A duct robot's tool holder tilts on this bracket, which sits in a flat seat of 48.4 × 62.8 mm on the robot's body, with M3 threads on a 38 × 50 pattern. From the middle of the seat, the pivot lies 7.5 forward and 14.5 up. It is a 7.98 mm pin that slides in from the right, and must then be locked to the bracket by two 3 × 16 spring pins driven from behind. The holder has two slots, 10.5 wide, centred 11.5 either side, with ceilings 7.5 above the pivot; its other parts sweep 10.4 below the pivot. The bracket must stop the tilt at 10° down and 35° up. The holder grips the pin with 5 N m of friction. We build 60 a year.

Two lugs, 10 wide, fill the holder's slots with 0.25 play a side and stand on a plate 48 × 62.4 × 3. With the pivot at 14.5 the holder sweeps 1.1 clear of the plate.

The lugs are also the end stops. Their tops are cut as two slopes that meet the slots' ceilings at 10° down and 35° up, so no extra piece is needed. The rounded crown between them leaves 3.1 over the 8 mm bore.

Each lug passes half the friction, 2.5 N m, through its spring pin, or 2.5 / 0.008 = 312 N at each side of the pivot. The pin holes are 15.8 deep and stop 2 short of the front face, so each spring pin stays at least 0.2 proud.

It is milled from 6061. Four countersunk screws hold it; 5 N m over their 38 mm pitch is 132 N on a pair.

The model, in FreeCAD:

```python
"""Hinge base."""

import math
import FreeCAD as App
import Part
from FreeCAD import Vector

CLEAR = {2.5: 2.9, 3: 3.4, 4: 4.5}
SUNK_HEAD = 2.24  # ISO 10642 head, in screw diameters
LEAD_IN = 0.4
TILT_LOW = -10
TILT_HIGH = 35
PIVOT_X = -7.5
PIVOT_H = 14.5
PIVOT_D = 8
SPRING_PIN_D = 3
SPRING_PIN_DEPTH = 15.8
BASE_L, BASE_W, BASE_T, BASE_CORNER, BASE_EDGE, BASE_SCREWS = 48, 62.4, 3, 3, 0.5, (38, 50)
BASE_LUG_Y = 11.5
BASE_LUG_W = 10
BASE_LUG_FRONT = 8.3
BASE_LUG_REAR = 9.5
BASE_LUG_CROWN = 12
BASE_LUG_EDGE = 3
HOLDER_CEILING = 7.5


def polar(radius, degrees):
    return radius * math.cos(math.radians(degrees)), radius * math.sin(math.radians(degrees))


def rounded_prism(corners, y, width):
    """A prism centred on y through corners (x, z); a third figure rounds that corner."""
    points = [Vector(x, y - width / 2, z) for x, z, *radius in corners]
    prism = Part.Face(Part.makePolygon(points + points[:1])).extrude(Vector(0, width, 0))
    for x, z, *radius in corners:
        if radius:
            middle = Vector(x, y, z)
            edges = [e for e in prism.Edges if e.CenterOfMass.distanceToPoint(middle) < 0.001]
            prism = prism.makeFillet(radius[0], edges)
    return prism


def drilled(shape, d, depth, point, way):
    """Cut a hole into the face at point that looks along way."""
    return shape.cut(Part.makeCylinder(d / 2, depth, point, -way))


def countersunk(shape, m, depth, point, way):
    shape = drilled(shape, CLEAR[m], depth, point, way)
    return shape.cut(Part.makeCone(SUNK_HEAD * m / 2, 0, SUNK_HEAD * m / 2, point, -way))


def led_in(shape, d, depth, point, way, edge=LEAD_IN):
    """A reamed or bored hole with a chamfered mouth."""
    shape = drilled(shape, d, depth, point, way)
    return shape.cut(Part.makeCone(d / 2 + edge, d / 2, edge, point, -way))


BASE_SCREW_PLACES = [(sx * BASE_SCREWS[0] / 2, sy * BASE_SCREWS[1] / 2) for sx in (-1, 1) for sy in (-1, 1)]


def base_plate():
    plate = Part.makeBox(BASE_L, BASE_W, BASE_T, Vector(-BASE_L / 2, -BASE_W / 2, 0))
    uprights = [e for e in plate.Edges if abs(e.CenterOfMass.z - BASE_T / 2) < 0.001]
    plate = plate.makeFillet(BASE_CORNER, uprights)
    rim = [e for e in plate.Edges if e.CenterOfMass.z > BASE_T - 0.001]
    return plate.makeChamfer(BASE_EDGE, rim)


def base_lug(y):
    """The lug's two shoulders meet the holder at the ends of the tilt."""
    shoulder = lambda x, tilt: (HOLDER_CEILING - x * math.sin(math.radians(tilt))) / math.cos(math.radians(tilt))
    crown = polar(HOLDER_CEILING / math.cos(math.radians(TILT_HIGH - TILT_LOW) / 2), 90 - (TILT_HIGH + TILT_LOW) / 2)
    corners = [(-BASE_LUG_FRONT, -PIVOT_H), (BASE_LUG_REAR, -PIVOT_H), (BASE_LUG_REAR, shoulder(BASE_LUG_REAR, TILT_HIGH), BASE_LUG_EDGE),
               (*crown, BASE_LUG_CROWN), (-BASE_LUG_FRONT, shoulder(-BASE_LUG_FRONT, TILT_LOW), BASE_LUG_EDGE)]
    return rounded_prism([(PIVOT_X + x, PIVOT_H + z, *radius) for x, z, *radius in corners], y, BASE_LUG_W)


base = base_plate()
for side in (-1, 1):
    base = base.fuse(base_lug(side * BASE_LUG_Y))
base = base.removeSplitter()
for x, y in BASE_SCREW_PLACES:
    base = countersunk(base, 3, BASE_T, Vector(x, y, BASE_T), Vector(0, 0, 1))
base = led_in(base, PIVOT_D, BASE_W, Vector(PIVOT_X, BASE_LUG_Y + BASE_LUG_W / 2, PIVOT_H), Vector(0, 1, 0))
for side in (-1, 1):
    base = drilled(base, SPRING_PIN_D, SPRING_PIN_DEPTH,
                   Vector(PIVOT_X + BASE_LUG_REAR, side * BASE_LUG_Y, PIVOT_H), Vector(1, 0, 0))

result = base.removeSplitter()
Part.show(result)
```
